- The fixed foot of a SCARA robot arm. It carries the shoulder drive, whose motor hangs down inside it. 20 a year.
- Datum: the shoulder's vertical axis, at foot level; x sideways, y forward.
- Below: a milled plate with M10 threads at x ±68, y 59 and −91, and two 6 mm dowels at x ±74, y −45.
- Above, at 167 mm: the drive's spigot, 88 mm in diameter, and eight M5 screws on a 96 mm circle. The motor is 60 mm square and reaches down to 49 mm.
- An M10 stop screw stands on the top at y −98.
- Behind, at y −132: a connector box 136 mm wide and 170 mm high, with four M4 screws at x ±59, heights 12 and 157 mm. Cables pass from it to the motor. Inside it, an M5 screw at x 45, height 85 mm, holds the base's earth wire.
- Loads: 156 N m tilting, 127 N m about the axis.

The part is a hollow housing with three accurate faces. Milling it from solid would turn most of a large block into chips, and a die would never pay at 20 a year. It is sand cast in aluminium A356 round a core, with draft and 3 mm of stock on foot and top. On the back the draft takes the stock from 5 mm at the foot to 2 mm at the top.

The walls are 8 mm at the foot (10 mm at the back) and thicken slightly upward, as the core's draft is steeper. As a round tube of 136 mm they would see under 2 MPa from 156 N m, so pouring sets the thickness. Foot and top are 14 mm, for the screws.

The 88 mm bore is larger than the motor's 80 mm diagonal, so the complete drive drops in from above. A 60 × 90 mm window in the back passes the cables.

One dowel sits in a hole and the other in a slot, which fixes the position without forcing the spacing.

The part in build123d (millimetres):

```python
"""Arm base."""

import math
from functools import cache
from build123d import *

J1_STOP = (0, -98)
BASE_R = 68
BASE_H = 167
BASE_WALL = 8
BASE_FLANGE = 14
BASE_NECK = 55
BASE_BACK = 132
BASE_BOLTS = [(x, y) for x in (-68, 68) for y in (59, -91)]
BASE_DOWELS, BASE_DOWEL_D, DOWEL_PLAY = [(-74, -45), (74, -45)], 6.02, 1   # one dowel goes into a hole and one into a slot
BASE_BORE = 88
BASE_WINDOW = (60, 90, 85)
WINDOW_DEPTH = 16
WINDOW_R = 9
BOX_HALF = 68
BOX_SCREWS = [(x, z) for x in (-59, 59) for z in (12, 157)]
BASE_EARTH = (45, 85)
REDUCER_1 = dict(d=107, h=40, bolts=96, out=68, out_bolts=50, m=8, spigot=67, cam=61, ring=72)   # size 25
PITCH = {3: 0.5, 4: 0.7, 5: 0.8, 6: 1, 8: 1.25, 10: 1.5, 16: 2}
CLEAR = {3: 3.4, 4: 4.5, 5: 5.5, 6: 6.6, 8: 9, 10: 11}
X, Y, Z = Vector(1, 0, 0), Vector(0, 1, 0), Vector(0, 0, 1)
CUT = Mode.SUBTRACT


def polar(r, degrees, z=0):
    return Vector(r * math.cos(math.radians(degrees)), r * math.sin(math.radians(degrees)), z)


def circle_of(count, d, z=0, start=0, x=0):
    return [polar(d / 2, start + 360 * k / count, z) + X * x for k in range(count)]


def aim(at, towards):
    """A place at a point, with its z axis that way."""
    return Plane(origin=at, z_dir=towards).location


def outline(points, plane=Plane.XY, r=0):
    with BuildSketch(plane) as s:
        Polygon(*points, align=None)
        if r:
            fillet(s.vertices(), r)
    return s.sketch


def rounded(x0, x1, y0, y1, r, plane=Plane.XY):
    return outline([(x0, y0), (x1, y0), (x1, y1), (x0, y1)], plane, r)


def slot(a, b, width, plane=Plane.XY):
    a, b = Vector(a), Vector(b)
    with BuildSketch(plane) as s:
        SlotCenterPoint((a + b) / 2, b, width)
    return s.sketch


def rod(d, spots, towards, length, mode=Mode.ADD):
    with Locations(*[aim(s, towards) for s in spots]):
        Cylinder(d / 2, length, align=(Align.CENTER, Align.CENTER, Align.MIN), mode=mode)


def disc(d, z0, z1, mode=Mode.ADD, x=0):
    rod(d, [(x, 0, z0)], Z, z1 - z0, mode)


def drill(d, spots, towards, depth):
    rod(d, spots, towards, depth, CUT)


def tap(m, spots, towards, depth):
    """A blind tapped hole; the tap drill runs on for two pitches."""
    core, end = m - PITCH[m], depth + 2 * PITCH[m]
    hole = Solid.revolve(outline([(0, 0), (m / 2, 0), (m / 2, depth), (core / 2, depth), (core / 2, end), (0, end + 0.3 * core)], Plane.XZ).face(), 360, Axis.Z)
    add([aim(s, towards) * hole for s in spots], mode=CUT)


def lead_in(d, z, inward, x=0, y=0):
    """A 0.5 chamfer at the mouth of a bore, which runs from z toward inward (1 or -1)."""
    add(Solid.make_cone(d / 2 + 0.5, d / 2, 0.5, Plane((x, y, z), z_dir=Z * inward)), mode=CUT)


def slot_ends(spot):
    return [(spot[0] + s * DOWEL_PLAY, spot[1]) for s in (-1, 1)]


def dowel_seats(dowels, depth):
    """From z = 0 upward: a hole for the first dowel and a slot for the second."""
    drill(BASE_DOWEL_D, dowels[:1], Z, depth)
    extrude(slot(*slot_ends(dowels[1]), BASE_DOWEL_D), depth, mode=CUT)
    for x, y in dowels[:1] + slot_ends(dowels[1]):
        lead_in(BASE_DOWEL_D, 0, 1, x, y)


STOCK = 3   # on the casting's foot and top; its back has 5 at the foot, less the draft


def base_plan(inset, back):
    with BuildSketch(Plane.XY.offset(-STOCK)) as s:
        Circle(BASE_R - inset)
        with Locations((0, -back / 2)):
            Rectangle(2 * (BASE_NECK - inset), back)
        fillet([v for v in s.vertices() if v.Y < -10 and (inset or v.Y > -100)], 10)
    return s.sketch


@cache
def base_core():
    plan = base_plan(BASE_WALL, BASE_BACK - 10)
    with BuildPart() as p:   # the hollow, and its print under the foot
        extrude(plan, BASE_H - BASE_FLANGE + STOCK, taper=1.5)
        fillet(p.edges().group_by(Axis.Z)[-1], 5)
        extrude(plan, 50, dir=-Z, taper=3)
    return p.part


@cache
def base_casting():
    with BuildPart() as p:
        extrude(base_plan(0, BASE_BACK), BASE_H + 2 * STOCK, taper=1)
        extrude(rounded(-BOX_HALF - 2, BOX_HALF + 2, -BASE_BACK - 5, -BASE_BACK + 11, 4, Plane.XY.offset(-STOCK)), BASE_H + 2 * STOCK, taper=1)
        fillet([e for e in p.edges() if e.length > BASE_H and abs(e.center().X) < BASE_NECK + 1 and -BASE_BACK < e.center().Y < -100], 3)
        extrude(rounded(-84, 84, -107, 76, 12, Plane.XY.offset(-STOCK)), BASE_FLANGE + STOCK, taper=2)
        fillet([e for e in p.edges().filter_by_position(Axis.Z, BASE_FLANGE - 0.1, BASE_FLANGE + 0.1) if abs(e.center().X) < BASE_R and -100 < e.center().Y < BASE_R], 3)
        add(base_core(), mode=CUT)
    return p.part


w, h, z = BASE_WINDOW
with BuildPart() as p:
    add(base_casting())
    split(bisect_by=Plane.XY, keep=Keep.TOP)
    split(bisect_by=Plane.XY.offset(BASE_H), keep=Keep.BOTTOM)
    split(bisect_by=Plane.XZ.offset(BASE_BACK), keep=Keep.BOTTOM)
    disc(BASE_BORE, BASE_H - BASE_FLANGE - 1, BASE_H, CUT)
    lead_in(BASE_BORE, BASE_H, -1)
    drill(5, circle_of(8, REDUCER_1["bolts"], BASE_H, 22.5), -Z, BASE_FLANGE + 1)
    drill(CLEAR[10], BASE_BOLTS, Z, BASE_FLANGE)
    dowel_seats(BASE_DOWELS, BASE_FLANGE)
    drill(10, [(*J1_STOP, BASE_H)], -Z, BASE_FLANGE + 1)
    extrude(rounded(-w / 2, w / 2, z - h / 2, z + h / 2, WINDOW_R, Plane.XZ.offset(BASE_BACK)), -WINDOW_DEPTH, mode=CUT)
    drill(4, [(x, -BASE_BACK, z) for x, z in BOX_SCREWS], Y, 11)
    tap(5, [(BASE_EARTH[0], -BASE_BACK, BASE_EARTH[1])], Y, 9)

result = p.part
```
